Cross-member for a school construction kit. It ties the two sides of a small fighting robot together, and pupils reuse it in their own builds.

Datum: the first hole. The sides bolt on there and at 60 mm, with M3 screws. Everything in the kit is on a 10 mm hole grid, so the places between must be usable too. In one position three M3 screws pass through at 10, 30 and 50 mm and stick out as spikes; the middle one may take 20 N along its axis while the ends are held.

It has to drop between two rails whose inner faces are 70 mm apart. Pupils have only a screwdriver, so the ISO 4032 nuts (5.5 mm across flats, 2.4 high) must not turn. They should also be able to shorten the piece between any two holes. Indoor use. 50,000 a year.

Seven 3.2 mm holes at 10 mm cover the grid. The ends stand 4.9 mm beyond the outer holes, which makes 69.8 mm and just clears the rails.

Each hole gets a hexagonal pocket, 5.7 mm across flats at its floor and 2.4 mm deep. It holds the nut flush and stops it turning. With a 1.6 mm floor below, the strip is 4 mm thick. At 12 mm wide it keeps about 3 mm of material on each side of a pocket.

The worst load is 20 N on the middle hole: 20 × 60 / 4 = 300 N mm. The section through hole and pocket has about 17 mm³, so the stress is near 18 MPa, which ABS carries.

I injection mould it, with 1° of draft and the parting at the plain face. That face has V-like grooves 0.8 mm deep between the holes, where a pupil can snap the strip.

The part in CadQuery (millimetres):

```python
"""Short strip."""

import math

import cadquery as cq

PITCH = 10
DRAFT = 1
M3_HOLE = 3.2
POCKET_AF, POCKET_DRAFT = 5.7, 3  # holds an ISO 4032 M3 nut, 6.01 over its corners at the least, against turning
STRIP_W, STRIP_T, STRIP_FLOOR = 12, 4, 1.6
STRIP_EDGE = 0.6
SHORT_HOLES, SHORT_END, SHORT_CORNER = 7, 4.9, 1
GROOVE_W, GROOVE_ROOT, GROOVE_DEPTH = 1.1, 0.5, 0.8


def strip_groove():
    """Break groove across a strip's plain face, seen from its edge."""
    return (
        cq.Workplane("XZ")
        .polyline([(-GROOVE_W / 2, -1), (GROOVE_W / 2, -1), (GROOVE_W / 2, -0.1), (GROOVE_ROOT / 2, GROOVE_DEPTH),
                   (-GROOVE_ROOT / 2, GROOVE_DEPTH), (-GROOVE_W / 2, -0.1)])
        .close()
        .extrude(STRIP_W, both=True)
    )


def nut_pocket():
    top_af = POCKET_AF + 2 * STRIP_T * math.tan(math.radians(POCKET_DRAFT))
    across_corners = 1 / math.cos(math.radians(30))
    return (
        cq.Workplane("XY", origin=(0, 0, STRIP_FLOOR))
        .polygon(6, POCKET_AF * across_corners)
        .workplane(offset=STRIP_T)
        .polygon(6, top_af * across_corners)
        .loft(combine=True)
    )


holes = SHORT_HOLES
end = SHORT_END
corner = SHORT_CORNER

places = [(k * PITCH, 0) for k in range(holes)]
span = (holes - 1) * PITCH

outline = cq.Sketch().rect(span + 2 * end, STRIP_W).vertices().fillet(corner).reset()
part = (
    cq.Workplane("XY", origin=(span / 2, 0, 0))
    .placeSketch(outline)
    .extrude(STRIP_T, taper=DRAFT)
    .faces(">Z")
    .edges()
    .fillet(STRIP_EDGE)
)

pocket = nut_pocket()
for x, y in places:
    part = part.cut(pocket.translate((x, y, 0)))

part = part.cut(cq.Workplane("XY").pushPoints(places).circle(M3_HOLE / 2).extrude(STRIP_T))

groove = strip_groove()
for k in range(holes - 1):
    part = part.cut(groove.translate(((k + 0.5) * PITCH, 0, 0)))

result = part
```
